- Guides filament from a cold feeder to a hot nozzle, and carries the hot end.
- Datum: the nozzle's rear face, heights measured up from it.
- Heater block: M6 thread, up to 5 mm; 210 °C.
- Locknut M6: 10.3 to 15.5 mm, pulling against a deck with a 6.6 mm hole.
- Cooled aluminium bar, at about 50 °C: M6 thread from 25.5 to 37.5 mm.
- A PTFE liner, 3 mm outside and 2 mm bore, must line the path from the nozzle into the bar.
- Feeder: the 1.75 mm filament is pinched at 46.5 mm, between a gear of 11.4 mm diameter and an idler of 13 mm.
- Loads: 55 N sideways, 13 mm below the datum; melt at up to 26 MPa at the lower end.
- As little heat as possible should climb; the heater has 40 W.
- 20,000 a year.

Heat and strength both point to stainless steel. Over the 5.3 mm between block and nut, 303 lets about 7 W climb at 160 K difference. Aluminium would pass about ten times as much, more than the heater gives. Type 303 also cuts freely, which matters for a long thread and a deep hole.

All three neighbours have M6 threads, so the part is one M6 stud, 40 mm long. It ends 6.5 mm below the pinch, which leaves the filament little length to buckle and clears gear and idler.

From below, a 3.1 mm seat 30 mm deep takes the liner and ends at a shoulder 4.5 mm inside the cooled bar. Above it the bore is 2 mm, with a 60° mouth 3.6 mm wide to catch the filament.

The weakest section is the thread root round the seat. At the nut, 55 N bends it to about 145 MPa, some way below yield. The nut's pull comes on top, so the nut may only be tightened lightly. The lower end is cut square, because it seals against the nozzle.

CAD program (OpenSCAD, mm):

```openscad
// Throat.

$fn = 96;

M6 = 6;
BORE_D = 2;
THROAT_L = 40;
THREAD_CHAMFER = 0.6;
THROAT_MOUTH = 3.6;
MOUTH_ANGLE = 60;
LINER_L = 30;
LINER_SEAT = 3.1;

mouth_depth = (THROAT_MOUTH - BORE_D) / 2 / tan(MOUTH_ANGLE / 2);

module throat() {
    rotate_extrude()
        polygon([
            [LINER_SEAT / 2, 0],
            [M6 / 2 - THREAD_CHAMFER, 0],
            [M6 / 2, THREAD_CHAMFER],
            [M6 / 2, THROAT_L - THREAD_CHAMFER],
            [M6 / 2 - THREAD_CHAMFER, THROAT_L],
            [THROAT_MOUTH / 2, THROAT_L],
            [BORE_D / 2, THROAT_L - mouth_depth],
            [BORE_D / 2, LINER_L],
            [LINER_SEAT / 2, LINER_L]
        ]);
}

throat();
```
